Fine dust must not get through the long seams of a rover's eight-sided aluminium body. At each seam two flat facets meet at 45 degrees to one another, with a narrow gap at the corner. At least one of them belongs to a cover that is taken off for service, so the seal may be attached to one side only and must close again every time.

The seam runs between two end plates whose inner faces are 430 mm apart. In each of those faces lies a ring of soft foam, 3 mm thick and flush with the face, and the joint between seal and foam has to be tight too. Three seams a body makes 15 seals a year.

A lip behind the corner suits a seam that opens. I cut it from self-adhesive EPDM profile, which needs no mould. The section is not a stock one, though: it takes an extrusion die and the extruder's least run, while 15 pieces use only 6.5 m.

The section is a bent strip 1.5 mm thick with two 7 mm legs at 30 degrees, 15 less than the facets, so the free leg springs out against the cover. One leg is bonded behind one facet. The other is free and carries a bead near its tip, 2 mm wide and 0.3 mm high. When a cover that is true to size goes on, it presses the bead back by about 1.8 mm. Contact lies along narrow lines, at the bead and beside the corner, rather than over the whole leg, and the cover comes away without peeling anything.

With the legs at 45 degrees, like the facets, only the bead's own 0.3 mm would be pressed back, and that is too little. The covers are folded from 1.2 mm sheet and screwed down only at the end plates, and the bead bears 48 mm from the nearest bend. A bend that is 1 degree too open lifts the cover by 0.8 mm there, which would leave a gap of 0.5 mm between the plates. At 30 degrees the bead follows such a cover, with about 1 mm of press left.

Length is 432 mm for the 430 mm between the plates. Each end therefore sinks 1 mm into the 3 mm foam, which closes the spot where seam and end plate meet.

The model, in CadQuery:

```python
"""Seam seal."""

import cadquery as cq
from math import cos, radians, sin, tan

BODY_L = 456
FACET_TURN = 45
END_X = BODY_L / 2
LIP_LEG, LIP_WALL, LIP_BEAD = 7, 1.5, (2, 0.3)  # rubber behind each long seam; its bead's width and height
LIP_TURN = FACET_TURN - 15  # as extruded; the cover presses the bead back by about 1.8, so that the lip follows a bend that is too open
RIM_SQUEEZE = 1
END_T = 13
SEAM_SEAL_X = END_X - END_T + RIM_SQUEEZE


def seam_seal_outline():
    """y and z from the inside corner of a seam: the foot is bonded behind one facet, and the lip bears on the next."""
    wide, high = LIP_BEAD
    lip = [(LIP_LEG - wide - 2 * high, 0), (LIP_LEG - wide - high, high), (LIP_LEG - high, high), (LIP_LEG, 0), (LIP_LEG, -LIP_WALL)]
    c, s = cos(radians(LIP_TURN)), sin(radians(LIP_TURN))
    return [(-LIP_LEG, 0), (0, 0), *[(y * c + z * s, z * c - y * s) for y, z in lip],
            (-LIP_WALL * tan(radians(LIP_TURN / 2)), -LIP_WALL), (-LIP_LEG, -LIP_WALL)]


seal = cq.Workplane("YZ").polyline(seam_seal_outline()).close().extrude(SEAM_SEAL_X, both=True)

result = seal
```
